A reel's drag needs a friction lining on a flat aluminium disc, 81 mm across, that stands still while the spool slips. The lining rubs on a smooth stainless ring of 58 to 81 mm diameter, on the same axis. Six countersinks, 4.9 mm across on a 65 mm circle, break the ring's face, and their screws lie 0.2 mm below it. Six M2 screws on a 49 mm circle hold the lining to the disc; inside the ring there is 3.8 mm of free depth beyond the lining's rubbing face for their heads, which are 4 mm across and 1.6 mm high. Thrust reaches 970 N, and the pair should slip at up to 6.6 N m with a friction near 0.2. It runs greased, with some spray and much heat on long runs. We need 4,000 a year.

The lining is a flat ring of phenolic laminate, 1.5 mm thick and milled from sheet. It is 81 mm outside, to use all of the stainless ring, and 42 mm inside, so that the screws sit inboard of the rubbing zone. Their heads reach 26.5 mm from the axis, and the ring begins at 29.

The rubbing area is π x (40.5² - 29²) = 2,510 mm², less 6 x π x 2.45² = 113 mm² for the ring's countersinks. That leaves 2,400 mm², so 970 N presses with 0.40 MPa. Six 2.2 mm holes take the torque: 6,600 / (6 x 24.5) = 45 N at each screw, or 15 MPa on the edge of the laminate.

As the lining wears, the heads come closer to the floor beyond them. They have 2.2 mm to spare, more than the whole thickness. Heat is the weak side: carbon laminate would bear more of it, so a long run needs testing.

The model, in FreeCAD:

```python
"""Friction washer, drawn at its place in the reel.

z runs along the spool's axis, from the joint of the frame and the crank-side plate.
The rubbing face is at z = -89 and looks to +z; the face at z = -90.5 lies on the disc.
"""

import math

import FreeCAD as App
import Part
from FreeCAD import Vector

WASHER_Z = (-90.5, -89)
WASHER_D = (42, 81)
WASHER_SCREWS = (24.5, 6)  # pitch radius, count

bore, outside = WASHER_D
screw_radius, screw_count = WASHER_SCREWS

thickness = WASHER_Z[1] - WASHER_Z[0]
base = Vector(0, 0, WASHER_Z[0])

holes = [Part.makeCylinder(bore / 2, thickness + 2, base - Vector(0, 0, 1))]
for i in range(screw_count):
    angle = 2 * math.pi * i / screw_count
    position = Vector(
        screw_radius * math.cos(angle),
        screw_radius * math.sin(angle),
        WASHER_Z[0] - 1,
    )
    holes.append(Part.makeCylinder(2.2 / 2, thickness + 2, position))

washer = Part.makeCylinder(outside / 2, thickness, base).cut(holes)

result = washer
Part.show(result)
```
